- Last intermediate gear of a servo train; its pinion turns the output wheel.
- Datum: top of the gear below it, Z up along a fixed Ø0.6 steel pin.
- Driven by: an 8-tooth pinion, module 0.2, profile shift +0.28 module, axis 3.0 mm away, teeth up to Z 1.46.
- Drives: a 22-tooth acetal wheel, module 0.2, profile shift -0.45 module, tip Ø4.68, on that same axis, Z 1.64 to 4.39.
- Pressure angle 25°.
- A fixed face at Z 4.53 limits it above.
- A fixed post, Ø1.08, stands 3.0 mm away on the other side.
- Stall: 3.9 mN·m on this gear, 4.8 N at the output mesh. 730 rpm unloaded.
- Greased, -10 to 50 °C, ordinary humid air.
- 300,000 a year.

At module 0.2, the 3.0 mm centre distance gives 30 teeth a pair: 22 on this gear's wheel and 8 on its pinion. The wheel's tips are trimmed to Ø4.70, which clears the post by about 0.1 mm.

The pinion carries 4.8 N, so its teeth run the full height of the output wheel. Profile shift makes them thicker than the acetal teeth they drive, because moist nylon is the weaker material. Full-round roots reduce the notch. I estimate about 28 MPa at stall, and more at the lower end as the pinion twists. At 50 °C that comes close to yield or passes it, so it must be tested.

Acetal would be stronger, but the sleeve between bore and tooth root is only 0.32 mm thick and over 3 mm long. PA6 flows into it more easily.

The gear is 4.45 mm long, with 0.08 mm of end float. A plain collar, 0.1 mm high, keeps the tooth ends off the fixed face above.

The part in build123d (millimetres):

```python
"""Fourth gear."""

import math
from build123d import *

LEAD_IN = 0.1
BORE_PLAY = 0.02
END_PLAY = 0.04
STAGES = [(0.12, 10, 26, 0.85, 0.65), (0.15, 9, 31, 0.8, 0.5), (0.15, 10, 30, 0.75, 0.65), (0.2, 8, 22, 0.75, 1.3), (0.2, 8, 22, 0.7, 2.75)]
PRESSURE_ANGLE, TIP_LAND = 25, 0.25  # the pinions' land in modules
SHIFTS = [0.3, 0.3, 0.35, 0.28, 0.45]  # in modules; the last gives the nylon pinion a thicker tooth than the acetal wheel
BACKLASH, ROOT_GAP = 0.015, 0.03
LOADED_STAGES = (2, 3, 4)  # the last three, whose roots are full round
LOWEST_WHEEL, LAYER_GAP, COLLAR_H = 8.1, 0.3, 0.1  # the gap is wider than any two gears' end play
CENTRES = [m * (pinion + wheel) / 2 for m, pinion, wheel, _, _ in STAGES]
LAYERS = [LOWEST_WHEEL + sum(stage[4] + LAYER_GAP for stage in STAGES[1:k]) for k in (2, 1, 2, 3, 4)]
GEAR_TOP = LAYERS[4] + STAGES[4][4]
PAD = GEAR_TOP + COLLAR_H + END_PLAY  # the fixed face above this gear; like LAYERS, counted from the servo's base
GATES, GATE_POCKET_D, GATE_POCKET_DEPTH, GATE_RIM = 3, 0.55, 0.1, 0.25  # in a ring, so that the wheels shrink round
PIN_DS = (0.5, 0.6)
BELOW = (Align.CENTER, Align.CENTER, Align.MAX)
ABOVE = (Align.CENTER, Align.CENTER, Align.MIN)


def polar(radius, degrees, centre=(0, 0)):
    return centre[0] + radius * math.cos(math.radians(degrees)), centre[1] + radius * math.sin(math.radians(degrees))


def half_tooth(module, count, shift, r):
    """Half the angle that an involute tooth covers at that radius; under the base circle its flanks are radial."""
    alpha, involute = math.radians(PRESSURE_ANGLE), lambda a: math.tan(a) - a
    thickness = math.pi / 2 + 2 * shift * math.tan(alpha) - BACKLASH / module / 2
    return math.degrees(thickness / count + involute(alpha) - involute(math.acos(min(1, module * count / 2 * math.cos(alpha) / r))))


def pinion_radius(stage):
    """A pinion's teeth are as long as their land allows."""
    module, count, _, _, _ = STAGES[stage]
    tip_r = module * (count / 2 + 1 + SHIFTS[stage])
    while 2 * tip_r * math.radians(half_tooth(module, count, SHIFTS[stage], tip_r)) < TIP_LAND * module:
        tip_r -= module / 100
    return tip_r


def wheel_radius(stage):
    module, _, count, addendum, _ = STAGES[stage]
    return module * (count / 2 + addendum)


def pinion_root(stage):
    return CENTRES[stage] - wheel_radius(stage) - ROOT_GAP


def wheel_root(stage):
    return CENTRES[stage] - pinion_radius(stage) - ROOT_GAP


def base_radius(module, count):
    return module * count / 2 * math.cos(math.radians(PRESSURE_ANGLE))


def knee_radius(module, count, shift, root_r):
    """Where the root, one round that is tangent to both flanks of a gap, runs into them."""
    base_r, half_gap = base_radius(module, count), lambda r: math.radians(180 / count - half_tooth(module, count, shift, r))
    centre_r = root_r / (1 - math.sin(half_gap(base_r)))
    if centre_r * math.cos(half_gap(base_r)) < base_r:  # on the radial part of the flanks
        return centre_r * math.cos(half_gap(base_r))
    while root_r + base_r * half_gap(centre_r) - centre_r > module / 1000:
        centre_r = root_r + base_r * half_gap(centre_r)
    return math.hypot(base_r, math.sqrt(centre_r ** 2 - base_r ** 2) - (centre_r - root_r))


def teeth(module, count, shift, root_r, tip_r, full_round):
    """Involute spur teeth with round roots, the first on +X."""
    knee_r = knee_radius(module, count, shift, root_r) if full_round else root_r + ROOT_GAP
    foot_r = max(base_radius(module, count), knee_r)
    flank = [(r, half_tooth(module, count, shift, r)) for r in (foot_r, (foot_r + tip_r) / 2, tip_r)]
    foot, step, edges = flank[0][1], 360 / count, []
    for k in range(count):
        rise = [polar(r, k * step - half) for r, half in flank]
        fall = [polar(r, k * step + half) for r, half in reversed(flank)]
        root = [polar(knee_r, k * step + foot), polar(root_r, (k + 0.5) * step), polar(knee_r, (k + 1) * step - foot)]
        edges += [*(Edge.make_three_point_arc(*arc) for arc in (rise, fall, root)), Edge.make_line(rise[-1], fall[0])]
        if foot_r > knee_r:
            edges += [Edge.make_line(fall[-1], root[0]), Edge.make_line(root[-1], polar(foot_r, (k + 1) * step - foot))]
    return Face(Wire(edges))


def pinion_teeth(stage):
    module, count, _, _, _ = STAGES[stage]
    return teeth(module, count, SHIFTS[stage], pinion_root(stage), pinion_radius(stage), stage in LOADED_STAGES)


def wheel_teeth(stage):
    module, _, count, _, _ = STAGES[stage]
    return teeth(module, count, -SHIFTS[stage], wheel_root(stage), wheel_radius(stage), stage in LOADED_STAGES)


def gate_ring(stage):
    """Where a wheel's gates lie, each in a pocket that keeps its scar under the face."""
    return [polar(wheel_root(stage) - GATE_RIM - GATE_POCKET_D / 2, k * 360 / GATES) for k in range(GATES)]


stage = 3
shaft = PIN_DS[1]
length = PAD - END_PLAY - LAYERS[3]
collar = COLLAR_H

bore = (shaft + BORE_PLAY) / 2
with BuildPart() as gear:
    extrude(wheel_teeth(stage), amount=STAGES[stage][4], dir=(0, 0, 1))
    extrude(pinion_teeth(stage + 1), amount=length - collar, dir=(0, 0, 1))
    Cylinder(pinion_root(stage + 1) - BORE_PLAY, length, align=ABOVE)
    Hole(bore)
    Cone(bore + LEAD_IN, bore, LEAD_IN, align=ABOVE, mode=Mode.SUBTRACT)
    with Locations((0, 0, length)):
        Cone(bore, bore + LEAD_IN / 2, LEAD_IN / 2, align=BELOW, mode=Mode.SUBTRACT)
    with Locations(*gate_ring(stage)):
        Cylinder(GATE_POCKET_D / 2, GATE_POCKET_DEPTH, align=ABOVE, mode=Mode.SUBTRACT)

result = gear.part
```
